A low truck carries half of a 20 t pallet on eight of these, and crosses a gap between two tracks at every trip. Positions along the axle are from the rail's middle, with inward toward the truck's centre.

- The rail is 50 mm wide, with flat flanks. Its ends taper by 8 mm a side.
- The axle's centre is 80 mm above the rail. Its seat is 60.06 mm across, from a shoulder 41 mm inward to 30 mm outward.
- A bearing block starts 34 mm outward.
- Deck plate lies 17 mm below the rail's top.
- Worst load is 30 kN. Braking can put 220 N·m on one wheel.
- The two tracks may be 12 mm out of line.
- 96 a year.

The axle height gives a 160 mm tread. One flange on the inward side is enough, since the wheel at the axle's other end guards the opposite direction. It is 180 mm across, so it reaches 10 mm below the rail's top and clears the deck by 7.

A cone at the flange's root does the steering. It starts 1 mm beside the rail and ends 4 mm beside it, so it draws the wheel across before the flange rubs. With the rail end's 8 mm taper, that covers the 12 mm for a truck that leaves centred.

The wheel is turned from C45, and the tread is induction hardened against wear at the gap. The bore is ground to 60 mm, so the press fit is 0.06 mm. That gives about 90 MPa of pressure and, at a friction of 0.12, some 4 kN·m of grip against 220 N·m. No key is needed, and the axle keeps its full section there.

The part in CadQuery (millimetres):

```python
"""Truck wheel."""

import math
import cadquery as cq

LEAD_IN = 1
ROLLER_D, ROLLER_FLANGE_D, ROLLER_IN, ROLLER_FLANGE_W, ROLLER_OUT = 160, 180, -41, 10, 30
ROLLER_SEAT_D = 60


def steps(*runs):
    """A shaft's outline from its free end inward, each rise chamfered; runs: (diameter, from z, to z)."""
    return [corner for d, a, b in runs for corner in ((d - 2 * LEAD_IN, a), (d, a + math.copysign(LEAD_IN, b - a)), (d, b))]


ROLLER_ROOT = ROLLER_IN + ROLLER_FLANGE_W
ROLLER_TREAD = [*steps((ROLLER_D, ROLLER_OUT, ROLLER_ROOT + 5)), (ROLLER_D + 3, ROLLER_ROOT + 2), (ROLLER_FLANGE_D, ROLLER_ROOT)]  # the cone at the flange's root steers it onto rails that are 4 out of line
ROLLER_BACK = steps((ROLLER_FLANGE_D, ROLLER_IN, ROLLER_ROOT))
ROLLER_BORE = [(ROLLER_SEAT_D + 2 * LEAD_IN, ROLLER_IN), (ROLLER_SEAT_D, ROLLER_IN + LEAD_IN), (ROLLER_SEAT_D, ROLLER_OUT)]
profile = ROLLER_TREAD + ROLLER_BACK[1::-1] + ROLLER_BORE

body = (
    cq.Workplane("XZ")
    .polyline([(d / 2, z) for d, z in profile])
    .close()
    .revolve(360, (0, 0), (0, 1))
)

result = body
```
